Burning charcoal lies on this part, low in the ceramic firebox of a small grill. It must let air up and ash down, and hold back lumps larger than about 12 mm. It rests loose on a flat ledge that runs from 38 to 44 mm radius round the firebox's axis, its inner edge rounded by 1 mm; the pit below the ledge is open, and above it the bowl widens slowly to 47 mm radius. The user drops it in and lifts it out by hand when cold, so it needs no set position. The part reaches about 500 °C and the firebox is fired ware with no close tolerances. Ten thousand are needed a year.

Glowing charcoal soon warps thin sheet, and the load is small, so heat decides the material: cast iron, sand cast flat with its holes in place.

The disc is 85 mm across. That leaves 1.5 mm of radial play in the 44 mm ledge for the firebox's tolerance and for growth. Even pushed fully to one side, it still overlaps the ledge by 3 mm at the other, and 2 mm of that is flat and carries it.

It has nineteen holes of 10 mm: one in the middle, six at 16 mm radius and twelve at 32 mm. They give 19 × 78.5 = 1,490 mm² for air, and hold back 12 mm lumps. The outer row ends at 37 mm radius, inside the open pit.

It is 4 mm thick, and the webs between holes are at least 5.5 mm wide, so the iron can fill them. Rim and holes have 3° of draft in the same direction, so the pattern leaves the sand in one pull.

The part in CadQuery (millimetres):

```python
"""Charcoal grate."""

import cadquery as cq

COAL_GRATE_D, COAL_GRATE_T, COAL_HOLE_D, COAL_DRAFT, COAL_RINGS = 85, 4, 10, 3, ((0, 1), (16, 6), (32, 12))

grate = cq.Workplane("XY").circle(COAL_GRATE_D / 2).extrude(COAL_GRATE_T, taper=COAL_DRAFT)
for r, count in COAL_RINGS:
    holes = (
        cq.Workplane("XY")
        .polarArray(r, 0, 360, count)
        .circle(COAL_HOLE_D / 2)
        .extrude(COAL_GRATE_T, taper=-COAL_DRAFT)
    )
    grate = grate.cut(holes)

result = grate
```
